On top of a gripper's head three jaw slots meet over a moving wedge, and chips must not fall in there. We need a lid for that opening, 300 a year. The head's top face is zero. Three M3 threads lie on a 22 mm circle at 0, 120 and 240°. At 60, 180 and 300° the jaws' inner ends slide 0.2 mm below zero; from 13.5 mm off the axis outward, with the jaws closed, they rise 1 mm above it. The wedge comes up to 0.34 mm below zero. Three 7 mm holes for an ejector's pins lie at radius 17.5, in line with the threads, and must stay open. Coolant mist and the odd knock from a workpiece are normal.

Nothing below leaves room for a step, so the lid is a flat plate with its underside on the head. I cut it by laser from 3 mm stainless 304, which stands coolant without a coat and won't dent easily.

The outline is a 28 mm circle with three scallops. The plain circle would just reach the edge of the ejector's holes at radius 14. That is too tight: the M3 screws have 0.2 mm of play to each side in their holes, so the lid could sit up to 0.2 mm over an ejector hole and stop its pin. So the outline has a scallop of 7.8 mm diameter about the axis of each ejector hole. This gives 0.4 mm of room there, and still 0.2 mm with the play used up. The 5.5 mm head of an M3 cap screw overhangs the scallop by 0.15 mm, but ends 0.25 mm short of the ejector's hole. Towards each jaw a flat 13 mm from the axis leaves 0.5 mm to the closed jaw's raised part. The corners between flats and circle have 5 mm radii, those between scallops and circle 1 mm.

Three 3.4 mm holes take M3 screws. Only 0.9 mm of metal is left between them and the scallops, too little for a clean laser cut, so they are drilled in a jig. The upper rim is rounded by 0.3 mm.

The model, in OpenSCAD:

```openscad
// Centre cover.

$fn = 180;

FLANK_ANGLES = [0, 120, 240];
EDGE = 0.3;  // broken edges
COVER_D = 28;
COVER_T = 3;
COVER_FLAT = 13;
COVER_CORNER = 5;
COVER_SCREW_R = 11;
M3_CLEAR = 3.4;
// scallops keep the lid off the ejector's 7 mm holes; their mouths are rounded
EJECTOR_R = 17.5;
SCALLOP_D = 7.8;
MOUTH_R = 1;

EDGE_STEPS = 12;
eps = 0.01;

// Centres of the rounded mouths and corners, and the slope where a mouth meets its scallop
mouth_at = COVER_D / 2 - MOUTH_R;
mouth_reach = SCALLOP_D / 2 + MOUTH_R;
mouth_angle = acos((pow(mouth_at, 2) + pow(EJECTOR_R, 2) - pow(mouth_reach, 2))
                   / (2 * mouth_at * EJECTOR_R));
mouth_slope = asin(mouth_at * sin(mouth_angle) / mouth_reach);
corner_at = COVER_D / 2 - COVER_CORNER;
corner_angle = acos((COVER_FLAT - COVER_CORNER) / corner_at);

// One third of the outline, counterclockwise. Each arc has its centre's radius and angle,
// its own radius (negative if hollow), and the outward directions at its start and end.
ARCS = [
    [EJECTOR_R, 0, -SCALLOP_D / 2, mouth_slope, -mouth_slope],
    [mouth_at, mouth_angle, MOUTH_R, -mouth_slope, mouth_angle],
    [0, 0, COVER_D / 2, mouth_angle, 60 - corner_angle],
    [corner_at, 60 - corner_angle, COVER_CORNER, 60 - corner_angle, 60],
    [corner_at, 60 - corner_angle, COVER_CORNER, 60, 60],  // start of the flat
    [corner_at, 60 + corner_angle, COVER_CORNER, 60, 60 + corner_angle],
    [0, 0, COVER_D / 2, 60 + corner_angle, 120 - mouth_angle],
    [mouth_at, 120 - mouth_angle, MOUTH_R, 120 - mouth_angle, 120 + mouth_slope]
];

function polar(radius, angle) = radius * [cos(angle), sin(angle)];

function outline(inset) = [
    for (a = FLANK_ANGLES, arc = ARCS)
        let (steps = max(1, ceil(abs(arc[4] - arc[3]) * $fn / 360)))
            for (i = [0 : steps - 1])
                let (direction = arc[3] + (arc[4] - arc[3]) * i / steps)
                    polar(arc[0], a + arc[1]) + polar(arc[2] - inset, a + direction)
];

// The lid without its holes, rounded along the top edge
module lid() {
    levels = concat(
        [[0, 0]],
        [for (i = [0 : EDGE_STEPS])
            let (a = 90 * i / EDGE_STEPS)
                [EDGE * (1 - cos(a)), COVER_T - EDGE + EDGE * sin(a)]]
    );
    n = len(outline(0));
    top = (len(levels) - 1) * n;

    polyhedron(
        points = [for (level = levels) for (p = outline(level[0])) [p[0], p[1], level[1]]],
        faces = concat(
            [[for (j = [0 : n - 1]) j]],
            [[for (j = [n - 1 : -1 : 0]) top + j]],
            [for (i = [0 : len(levels) - 2], j = [0 : n - 1])
                let (a = i * n + j, b = i * n + (j + 1) % n)
                    each [[a, a + n, b + n], [a, b + n, b]]]
        ),
        convexity = 4
    );
}

difference() {
    lid();
    for (a = FLANK_ANGLES)
        rotate([0, 0, a])
            translate([COVER_SCREW_R, 0, -eps])
                cylinder(d = M3_CLEAR, h = COVER_T + 2 * eps);
}
```
